This is the barrel of a 12 mm air cylinder, and it also bolts the cylinder to its machine. Measured back from its front face, it holds a rod guide 12.93 mm across from 2.2 to 5.6 mm, chamfered 0.3 mm behind, with a 1 mm circlip for a 13 mm bore ahead of it. A piston of 11.97 mm, whose seal is 12.5 mm when free, enters from the front and runs between 8.5 and 62.0 mm; a cover 12.93 mm across and 2.8 mm thick sits from 63.4 mm. Guide and cover each seal in the barrel with an 11 x 1 mm O-ring, in grooves from 3.5 to 4.8 mm and from 64.0 to 65.3 mm. Two M5 elbows with 7 mm washers and 3 mm of thread feed the ends. The machine uses M3 through-screws or M4 end screws on a 15.5 mm square, in a bay 28 mm wide. Expect 16 bar at proof and 480 N end blows. We need 5,000 a year, plus other lengths.

Other lengths are wanted, so the section is extruded in 6063-T6, 25 mm square with two side grooves, then sawn and faced to 67 mm. The bore is honed to 12.03 mm and hard anodised for the seal.

The guide's 13 mm seat ends in a cone that stops its chamfer. Behind it a 12.6 mm relief lets the free piston seal pass the front air hole before a 20 degree ramp squeezes it. At the rear a lip 0.4 mm thick is swaged over the cover; 480 N shears its 16 mm² with 29 MPa.

The ports lie 5.5 mm from each end. Their 1.2 mm air holes are set 1 mm further back, which takes the front one 0.3 mm clear of the guide's flange and still leaves 0.3 mm between the rear one and the cover. Port depth stops at 5.5 mm to keep a 0.5 mm floor over the seat. Four 3.4 mm holes pass M3 screws and carry 7 mm of M4 thread at each end, behind 6.5 mm counterbores.

CAD program (FreeCAD, mm):

```python
"""Body."""

import math

import FreeCAD as App
import Part
from FreeCAD import Vector

BORE = 12
STROKE = 50
EDGE = 0.2  # broken edges
LEAD_IN = 0.3  # chamfers where pieces go together
SEAL_LEAD = 0.25  # depth of the ramps at the mouths of both seats
SEAL_RAMP_ANGLE = 20  # turned ramps that a seal passes, from the axis
MILLED_RAMP_ANGLE = 30  # milled ones
BODY_W = 25
BODY_CORNERS = 32
BODY_L = STROKE + 17
BODY_EDGE_R = 0.5
BODY_END_CHAMFER = 0.3
SWITCH_SLOT_W = 5.6
SWITCH_SLOT_DEPTH = 4.7
SWITCH_SLOT_MOUTH = 4.6
SWITCH_SLOT_LIP = 0.9
SWITCH_SLOT_R = 0.2
MOUNT_PITCH = 15.5
MOUNT_HOLE = 3.4  # passes a long M3 screw, and is the core of the M4 threads
MOUNT_THREAD = 4  # M4 x 0.7, from both ends
MOUNT_THREAD_L = 7
MOUNT_CBORE = 6.5  # for an ISO 4762 M3 head
MOUNT_CBORE_DEPTH = 3.5  # at both ends
BORE_D = BORE + 0.03  # honed to Ra 0.2; the hard anodising takes 0.025 and leaves it within H8
SEAT_D = 13  # for the rod guide in front, and for the cover at the rear
SEAT_FIT = 0.07  # of guide and cover; 0.02 is left on the guide after anodising
RING_LIP = 1
RING_GROOVE_D = 13.6  # DIN 472, bore 13; its front wall bears 2 kN from the ring, and its rear wall is a ramp for the O-ring
RING_GROOVE_W = 1.2  # 1.1 H13, near its top for the anodising
RELIEF_D = 12.6  # wider than the free piston seal, which passes the front air hole in it and only then meets its ramp
RELIEF_END = 7.2
PORT_FROM_END = 5.5
PORT_THREAD = 5  # M5 x 0.8 air port
PORT_PITCH = 0.8
PORT_THREAD_L = 4.3  # to the tip of a form F bottoming tap, whose lead of one pitch lets a stock M5 fitting with a 4 mm stud seat
PORT_CORE = PORT_THREAD - PORT_PITCH
PORT_DEPTH = 5.5  # all that the wall over the guide's seat allows
AIR_HOLE = 1.2  # from the floor of each port; drilled before the bore is finished, so that no burr stays
AIR_HOLE_OFFSET = 1  # rearward, clear of the guide's flange and of the piston seal
PORTS_Z = (PORT_FROM_END, BODY_L - PORT_FROM_END)
COVER_T = 2.8
SWAGE_D = 14
SWAGE_DEPTH = 0.4
SWAGE_LIP_D = 12.2  # the lip is the metal that the punch displaces
COVER_SEAT_DEPTH = COVER_T + 2 * SWAGE_DEPTH
COVER_Z = BODY_L - COVER_SEAT_DEPTH
GUIDE_Z = RING_LIP + RING_GROOVE_W
GUIDE_FLANGE_L = 3.4  # its chamfer rests on the seat's conical shoulder
SEAT_DEPTH = GUIDE_Z + GUIDE_FLANGE_L - LEAD_IN - SEAT_FIT / 2
X, Y, Z = Vector(1, 0, 0), Vector(0, 1, 0), Vector(0, 0, 1)


def ramp_length(depth, angle=SEAL_RAMP_ANGLE):
    return depth / math.tan(math.radians(angle))


def body_envelope():
    """A square with its corners cut by a circle, and rounded where the two meet."""
    flat, radius = BODY_W / 2, BODY_CORNERS / 2
    x = flat - BODY_EDGE_R
    y = math.sqrt((radius - BODY_EDGE_R) ** 2 - x ** 2)
    angle = math.atan2(y, x)
    start = Vector(flat, y, 0)
    middle = Vector(x + BODY_EDGE_R * math.cos(angle / 2), y + BODY_EDGE_R * math.sin(angle / 2), 0)
    end = Vector(radius * math.cos(angle), radius * math.sin(angle), 0)
    corner = Vector(radius * math.sqrt(0.5), radius * math.sqrt(0.5), 0)
    points = [Vector(flat, -y, 0), start, middle, end, corner]
    points += [Vector(p.y, p.x, 0) for p in (end, middle, start)]
    edges = []
    for quarter in range(4):
        turn = App.Rotation(Z, 90 * quarter)
        p = [turn.multVec(point) for point in points]
        edges += [
            Part.LineSegment(p[0], p[1]).toShape(),
            Part.Arc(p[1], p[2], p[3]).toShape(),
            Part.Arc(p[3], p[4], p[5]).toShape(),
            Part.Arc(p[5], p[6], p[7]).toShape(),
        ]
    return Part.Face(Part.Wire(edges))


def switch_slots():
    face, wide, mouth = BODY_W / 2, SWITCH_SLOT_W / 2, SWITCH_SLOT_MOUTH / 2
    half = [
        (face - SWITCH_SLOT_DEPTH, wide), (face - SWITCH_SLOT_LIP, wide), (face - SWITCH_SLOT_LIP, mouth),
        (face, mouth), (face, wide), (face + SWITCH_SLOT_LIP, wide),
    ]
    outline = half + [(x, -y) for x, y in reversed(half)]
    points = [Vector(x, y, 0) for x, y in outline + outline[:1]]
    slot = Part.Face(Part.makePolygon(points)).extrude(Z * BODY_L)
    slot = slot.makeFillet(SWITCH_SLOT_R, [e for e in slot.Edges if e.BoundBox.ZLength > BODY_L / 2])
    return [slot, slot.mirror(Vector(0, 0, 0), X)]


def front_seat_profile():
    """Half the section of the body's front, as (radius, z): lead-in, ring groove and its ramp, seat, shoulder, relief, and ramp into the bore."""
    seat, groove, relief, bore = SEAT_D / 2, RING_GROOVE_D / 2, RELIEF_D / 2, BORE_D / 2
    return [
        (seat + SEAL_LEAD, 0), (seat, ramp_length(SEAL_LEAD)),
        (seat, RING_LIP), (groove, RING_LIP), (groove, GUIDE_Z), (seat, GUIDE_Z + ramp_length(groove - seat)),
        (seat, SEAT_DEPTH), (relief, SEAT_DEPTH + seat - relief), (relief, RELIEF_END), (bore, RELIEF_END + ramp_length(relief - bore)),
    ]


def countersunk_hole(radius, edge, depth, mouth, inward, angle=45):
    """A hole whose mouth is wider by edge, with a ramp at the angle from the axis."""
    hole = Part.makeCylinder(radius, depth, mouth, inward)
    return hole.fuse(Part.makeCone(radius + edge, radius, ramp_length(edge, angle), mouth, inward))


swaged = True

body = body_envelope().extrude(Z * BODY_L)
body = body.makeChamfer(BODY_END_CHAMFER, [e for e in body.Edges if e.BoundBox.ZLength < BODY_L / 2])
for slot in switch_slots():
    body = body.cut(slot)

profile = [(0, 0), *front_seat_profile(), (BORE_D / 2, BODY_L), (0, BODY_L), (0, 0)]
section = Part.Face(Part.makePolygon([Vector(r, 0, z) for r, z in profile]))
body = body.cut(section.revolve(Vector(0, 0, 0), Z, 360))

rear = Vector(0, 0, BODY_L)
if swaged:
    body = body.cut(Part.makeCylinder(SWAGE_LIP_D / 2, COVER_SEAT_DEPTH, rear, -Z))
    body = body.cut(Part.makeCylinder(SWAGE_D / 2, SWAGE_DEPTH, rear, -Z))
else:
    body = body.cut(countersunk_hole(SEAT_D / 2, SEAL_LEAD, COVER_SEAT_DEPTH, rear, -Z, MILLED_RAMP_ANGLE))
body = body.cut(Part.makeCylinder(SEAT_D / 2, COVER_T, Vector(0, 0, COVER_Z)))

for x in (-MOUNT_PITCH / 2, MOUNT_PITCH / 2):
    for y in (-MOUNT_PITCH / 2, MOUNT_PITCH / 2):
        body = body.cut(Part.makeCylinder(MOUNT_HOLE / 2, BODY_L, Vector(x, y, 0)))
        for z, inward in ((0, Z), (BODY_L, -Z)):
            mouth = Vector(x, y, z)
            body = body.cut(Part.makeCylinder(MOUNT_THREAD / 2, MOUNT_CBORE_DEPTH + MOUNT_THREAD_L, mouth, inward))
            body = body.cut(countersunk_hole(MOUNT_CBORE / 2, EDGE, MOUNT_CBORE_DEPTH, mouth, inward))

for z in PORTS_Z:
    mouth = Vector(0, BODY_W / 2, z)
    body = body.cut(countersunk_hole(PORT_THREAD / 2, EDGE, PORT_THREAD_L, mouth, -Y))
    body = body.cut(Part.makeCylinder(PORT_CORE / 2, PORT_DEPTH, mouth, -Y))
    body = body.cut(Part.makeCylinder(AIR_HOLE / 2, BODY_W / 2, mouth + Z * AIR_HOLE_OFFSET, -Y))

result = body.removeSplitter()
Part.show(result)
```
